A small spring seat is needed for the stem of a check poppet. It goes on after the spring, with the stem's head in place. Its front face is the datum.

The stem has a neck 1.9 mm in diameter and 2.6 mm long, then a head 3.0 mm in diameter and 1.5 mm long. The head's front face must sit 2.0 mm behind the datum, and the head must stand proud at the rear, because it meets a fixed stop. A check spring, 5.2 mm outside and 4.0 mm inside, presses on the front face with 6.5 to 8 N. A larger spring with a 7.5 mm bore surrounds everything.

With the valve fully open, a piston's end, 5.5 to 6.7 mm in diameter, pushes on the front face with up to 900 N. The seat must not slip off sideways in service. We build 10,000 a year.

Since it cannot pass over the head, the collar goes on from the side. A 2.0 mm slot runs from the rim to the centre and takes the neck.

To keep it there, the rear face has a recess 3.1 mm wide and 0.5 mm deep. The check spring pushes the collar back until the stem's head sits in it. Pressing the collar forward by more than 0.5 mm frees it, and the neck allows 0.6.

The outside is 6.8 mm: it covers the piston's end and clears the surrounding spring. Total length is 2.5 mm, so the head stands 1.0 mm proud.

Under 900 N, the head bears on about 2.7 mm² beside the slot, or 330 MPa. That calls for 42CrMo4, hardened and tempered. The blank is turned and parted off; slot and recess are milled from the rear.

CAD program (OpenSCAD, mm):

```openscad
// Collar.

$fn = 96;

eps = 0.01;

// goes sideways onto the stem's neck; fully open, the piston bears on it
collar_d = 6.8;
collar_w = 2.0;
collar_slot = 2.0;
recess_d = 3.1;
recess_l = 0.5;

module slot() {
    hull()
        for (x = [0, collar_d])
            translate([x, 0])
                circle(d = collar_slot);
}

module collar() {
    difference() {
        linear_extrude(collar_w + recess_l)
            difference() {
                circle(d = collar_d);
                slot();
            }
        translate([0, 0, collar_w])
            cylinder(d = recess_d, h = recess_l + eps);
    }
}

collar();
```
